At the end of a robot arm for 240 kg, tools are bolted to a piece that the last reducer turns. Measured from the reducer's carrier face, the carrier is a 112 mm disc with six M12 threads on a 76 mm circle (from 0°) and an 8 mm pin hole 30 mm out at 90°, and the fixed case around it begins 2.5 mm behind that face. Tools bear on a plane 17 mm ahead of it, centre in a 40 mm bore, and use either six M10 screws on 125 mm (from 0°) with a 10 mm pin at 90°, or six M10 on 92 mm (from 30°); they bring up to 1,960 N m of twist and 3,400 N m of tilt. A gauge with two 6 mm pins sets the joint's zero: one enters the fixed housing 53 mm behind the carrier's face, at -90°, and the other needs a hole in the flange's rim in line with it, 7.5 mm ahead of that face. The place is wet, tools are changed often, and 400 pieces are needed a year.

Tool threads that are used often want steel, so I turn the flange from C45 bar and blacken it. Blackening keeps rust off only while it is oiled, so in this wet place the open faces and the threads are wiped with oil at every tool change.

The rim follows from the outer threads: 125 + 10 + 2 × 6.5 = 148 mm. The 6.5 mm of wall keeps a thread from spreading. Tilt pulls the worst screw on this circle with 2 × 3,400 / (6 × 0.0625) = 18 kN, and on the 92 mm circle with 2 × 3,400 / (6 × 0.046) = 25 kN. Both are less than the 38 kN to which a 12.9 screw is tightened. Twist is harder on the 92 mm circle, whose tools have no pin: friction passes 6 × 38 kN × 0.15 × 46 mm = 1,570 N m on a dry face and 1,050 on an oiled one (0.1), not 1,960. As drawn, that need is missed. Those tools must reach out to the 10 mm pin as well, which then takes up to 910 / 0.0625 = 14.6 kN, or 186 MPa in shear.

A recess 2 mm deep centres the flange over the carrier and leaves 0.5 mm to the fixed case. The M10 threads are blind, 11 mm deep, so that no long tool screw reaches the reducer.

Six M12 in 22 mm counterbores hold it. They are sunk 12.5 mm, so the 12 mm heads stay below the tool's plane, and 4.5 mm of steel is left under them. Their friction passes 6 × 55 kN × 0.15 × 38 mm = 1,880 N m. That is 80 short of the peak, so a diamond pin, pressed into the back, takes the rest and also sets the flange round. The tool's 40 mm bore is 8 mm deep.

The model, in build123d:

```python
"""Tool flange. z runs toward the tool from the back of the rim; the carrier's face lies at z = 2."""

import math
from collections import namedtuple
from build123d import *

CENTRE = (0, 0)
RUN_ON, POINT, JIG_POINT = 2, 140, 118  # pitches drilled past a thread; drill point angles
Bore = namedtuple("Bore", "name side at d floor top cored lead keep", defaults=(0, 0, 0))  # cored: already open; keep: a spigot left standing
Holes = namedtuple("Holes", "name side at d top depth tap ream point frame", defaults=(False, False, POINT, Location()))  # tap: False, or the pitch; frame: of a slanted hole
PITCH = {3: 0.5, 4: 0.7, 5: 0.8, 6: 1, 8: 1.25, 10: 1.5, 12: 1.75, 16: 2, 20: 2.5, 24: 3}
CLEAR = {3: 3.4, 4: 4.5, 5: 5.5, 6: 6.6, 8: 9, 10: 11, 12: 13.5, 16: 17.5, 20: 22}
DOWEL_D = 8
DOWEL_LONG = 20
DOWEL_PRESS = 0.03


def ring(radius, angles, about=CENTRE):
    return [(about[0] + radius * math.cos(math.radians(a)), about[1] + radius * math.sin(math.radians(a))) for a in angles]


def evenly(count, first=0):
    return [first + 360 * k / count for k in range(count)]


def tapped(name, side, at, size, top, depth):
    return Holes(name, side, at, size, top, depth, PITCH[size])


def clear(name, side, at, size, top, depth):
    return Holes(name, side, at, CLEAR[size], top, depth)


def dowels(side, at, top, depth=DOWEL_LONG / 2 + 1, d=DOWEL_D):
    return Holes("dowels", side, at, d, top, depth, ream=True)


def dowel_seats(side, at, top, depth=DOWEL_LONG / 2 + 1, d=DOWEL_D):
    return dowels(side, at, top, depth, d - DOWEL_PRESS)


def zero_hole(side, at, top, frame=Location()):
    """Each joint has one of these on either link. A gauge with two pins enters both only at the joint's zero"""
    return Holes("zeroing hole", side, [at], 6, top, 7, ream=True, point=JIG_POINT, frame=frame)


TOOL_CIRCLE, TOOL_BOLT, TOOL_DOWEL = 125, 10, 10
TOOL_WALL = 6.5  # outside the tool's threads and pin hole, so that they don't spread under load; for it the rim stands a little proud of the reducer
FLANGE_D, FLANGE_THICK, FLANGE_BOLTS = TOOL_CIRCLE + TOOL_BOLT + 2 * TOOL_WALL, 19, ring(38, evenly(6))
FLANGE_BOLT = 12
FLANGE_SUNK = 12.5
FLANGE_DOWEL = ring(30, [90])
FLANGE_JIG = [dowel_seats("-Z", FLANGE_DOWEL, 2), Holes("tool dowel", "+Z", ring(TOOL_CIRCLE / 2, [90]), TOOL_DOWEL, FLANGE_THICK, 12, ream=True), zero_hole("-Y", (0, FLANGE_THICK / 2), -FLANGE_D / 2)]
FLANGE_CUTS = [
    Bore("counterbores", "+Z", FLANGE_BOLTS, 22, FLANGE_THICK - FLANGE_SUNK, FLANGE_THICK),
    clear("carrier bolts", "+Z", FLANGE_BOLTS, FLANGE_BOLT, FLANGE_THICK - FLANGE_SUNK, 7),
    tapped("tool bolts, 92 and 125 mm circles", "+Z", ring(46, evenly(6, 30)) + ring(TOOL_CIRCLE / 2, evenly(6)), TOOL_BOLT, FLANGE_THICK, 11),  # blind, so that no bolt reaches the reducer
]
FLANGE = [(56.02, 0, 0.5), (FLANGE_D / 2, 0, 0.5), (FLANGE_D / 2, FLANGE_THICK, 1), (20, FLANGE_THICK, 1), (20, 11), (0, 11), (0, 2), (56.02, 2)]
WAYS = {"+X": (1, 0, 0), "-X": (-1, 0, 0), "+Y": (0, 1, 0), "-Y": (0, -1, 0), "+Z": (0, 0, 1), "-Z": (0, 0, -1)}


def point(side, at, level):
    xyz = list(at)
    xyz.insert("XYZ".index(side[1]), level)
    return tuple(xyz)


def put(side, at, level, spin=0):
    """A place whose z points to that side."""
    return Plane(point(side, at, level), x_dir=(0, 1, 0) if side[1] == "X" else (1, 0, 0), z_dir=WAYS[side]).location * Rot(0, 0, spin)


def chamfered(corners):
    """The corners of a turned profile, with their chamfers drawn out."""
    out = []
    for before, (r, z, *size), after in zip(corners[-1:] + corners, corners, corners[1:] + corners):
        out += [(r + size[0] * (p[0] - r) / math.dist(p[:2], (r, z)), z + size[0] * (p[1] - z) / math.dist(p[:2], (r, z))) for p in (before, after)] if size else [(r, z)]
    return out


def outline(corners, plane=Plane.XY):
    """A polygon; a third number rounds that corner."""
    with BuildSketch(plane) as sketch:
        with BuildLine():
            Polyline(*[c[:2] for c in corners], close=True)
        make_face()
        for x, y, radius in (c for c in corners if len(c) > 2):
            fillet(sketch.vertices().sort_by_distance((x, y, 0))[0], radius)
    return sketch.sketch


def section(profile):
    return outline(chamfered(profile), Plane.XZ)


def cutter(cut):
    """What one tool takes away, about z from the feature's top."""
    r = cut.d / 2
    if isinstance(cut, Bore):
        deep = abs(cut.top - cut.floor)
        inner = [(cut.keep / 2 - 0.02, 1), (cut.keep / 2 - 0.02, -deep)] if cut.keep else [(0, 1), (0, -deep)]
        profile = inner + [(r, -deep)] + ([(r, -cut.lead), (r + cut.lead, 0), (r + cut.lead, 1)] if cut.lead else [(r, 1)])
    else:
        core, deep = (r - cut.tap / 2, cut.depth + RUN_ON * cut.tap) if cut.tap else (r, cut.depth)
        profile = [(0, 0.5), (0, -deep - core / math.tan(math.radians(cut.point / 2))), (core, -deep)] + ([(core, -cut.depth), (r, -cut.depth)] if cut.tap else []) + [(r, 0.5)]
    with BuildPart() as part:
        revolve(section(profile), Axis.Z)
    return part.part


def machine(cuts):
    """Takes the listed bores and holes out of the part that is being built."""
    for kind in (Bore, Holes):
        if tools := [getattr(cut, "frame", Location()) * put(cut.side, at, cut.top, 13) * tool for cut in cuts if isinstance(cut, kind) for tool in [cutter(cut)] for at in cut.at]:
            add(tools, mode=Mode.SUBTRACT)


with BuildPart() as flange:
    revolve(section(FLANGE), Axis.Z)
    machine(FLANGE_CUTS + FLANGE_JIG)

result = flange.part
```
